- Eight of these carry the telescopic tower of a platform lift; 12,000 a year.
- Each runs inside a bent steel channel: 32 mm between the flanges, 4 mm inside bend radius. It must bear on either flange without jamming on the other.
- Datum: the face of the plate that holds the axle. The channel's back is 17.5 mm from it, and the roller has to stay between the two.
- It turns on a bought bronze bush, 16 mm bore, 20 mm outside, 16 mm long, pressed in.
- Load: 2,100 N radially, at under 30 mm/s, a few minutes a day.
- A separate pad takes side loads.
- Damp air and road salt; no regular greasing.

The channel leaves little choice of diameter: 31 mm gives 1 mm of play between flanges 32 mm apart. That leaves a 5.5 mm wall round the bush, enough to press it in.

The width is 16.5 mm, which covers the bush and leaves 1 mm of end play. The channel's bend would catch a square edge, so the side toward the channel's back is bevelled 3.5 mm. With the roller midway in its end play, the bevel ends 4 mm from the back, where the 4 mm radius begins. The other edge has a 1 mm bevel, and 12 mm of straight tread remains.

The 2,100 N on the bush is 2,100 / (16 x 16) = 8 MPa, which is fine at this speed. The tread carries 175 N/mm, so I use C45 rather than mild steel. At 12,000 a year it is turned from bar, with tread and bore cut in one chucking so that they run true, then zinc plated with the bore masked.

The part in FreeCAD (millimetres):

```python
"""Roller."""

import FreeCAD as App
import Part
from FreeCAD import Vector

BUSH_D = 20
ROLLER_D = 31
ROLLER_W = 16.5
ROLLER_BEVEL = 3.5

# the bevel faces the track's web
profile = Part.makePolygon([
    Vector(BUSH_D / 2, 0, 0),
    Vector(ROLLER_D / 2 - 1, 0, 0),
    Vector(ROLLER_D / 2, 0, 1),
    Vector(ROLLER_D / 2, 0, ROLLER_W - ROLLER_BEVEL),
    Vector(ROLLER_D / 2 - ROLLER_BEVEL, 0, ROLLER_W),
    Vector(BUSH_D / 2, 0, ROLLER_W),
    Vector(BUSH_D / 2, 0, 0),
])
result = Part.Face(profile).revolve(Vector(0, 0, 0), Vector(0, 0, 1), 360)

Part.show(result)
```
